A glass writing board needs something behind its pane for magnets to pull on. Design that piece; 20,000 a year.

- The pane is 914 x 610 x 4 mm and painted on its back, where this part lies. It has four 17 mm holes, centred 39 mm from the edges.
- A plastic collar of 14 mm passes through each hole and carries the glass. At its root, level with this part, it has a 0.4 mm radius. A 25 mm flange presses from behind.
- Magnets (12.7 x 9.5 mm discs, N52) must hold paper almost anywhere on the face, through the glass and about 1 mm of pad and paper.
- A tray pushes onto any edge. Its rubber stop occupies the first 2 mm from the glass's edge, and its rubber fin rubs on this part further in.
- Hands reach round the pane's edges when it is hung.
- Mass: 2.5 kg at most.
- Indoors, wiped with wet cloths. It is never seen.

The magnets ask for steel over nearly the whole pane, and the mass limit sets its thickness. At 909 x 605 mm, a 0.5 mm sheet weighs 909 × 605 × 0.5 × 0.00785 = 2,160 g; 0.6 mm would pass 2.5 kg.

Since it is hidden but may get damp, I use galvanised DX51D, pierced and blanked from coil in one stroke and bonded to the paint.

The sheet stops 2.5 mm inside the glass on every side. That clears the tray's 2 mm stop and keeps the sheared edge off the pane's rim, though fingers that reach round behind can still touch it. Corners are R5. The die's rolled edge faces outward, toward hands and the tray's rubber, and the burr lies in the adhesive.

The holes are 18 mm, 0.5 mm further back all round than the glass's. The glass therefore rests on the collar and the steel does not, and the collar's 0.4 mm root radius has room.

CAD program (OpenSCAD, mm):

```openscad
// Backing sheet.

$fn = 96;

width = 914;
height = 610;
inset = 39;  // from each edge of the glass to the hole centres
span_x = width - 2 * inset;
span_z = height - 2 * inset;
steel_t = 0.5;
steel_hole = 18;
steel_r = 5;  // round corners and the die's rolled edge face fingers and the tray's rubber; the burr lies in the adhesive
setback = 2.5;  // keeps the sheared steel inside the glass's edges and clear of the tray's stop
steel_w = width - 2 * setback;
steel_h = height - 2 * setback;

module sheet() {
    linear_extrude(steel_t)
        difference() {
            offset(r = steel_r)
                square([steel_w - 2 * steel_r, steel_h - 2 * steel_r], center = true);
            for (x = [-1, 1], y = [-1, 1])
                translate([x * span_x / 2, y * span_z / 2])
                    circle(d = steel_hole);
        }
}

sheet();
```
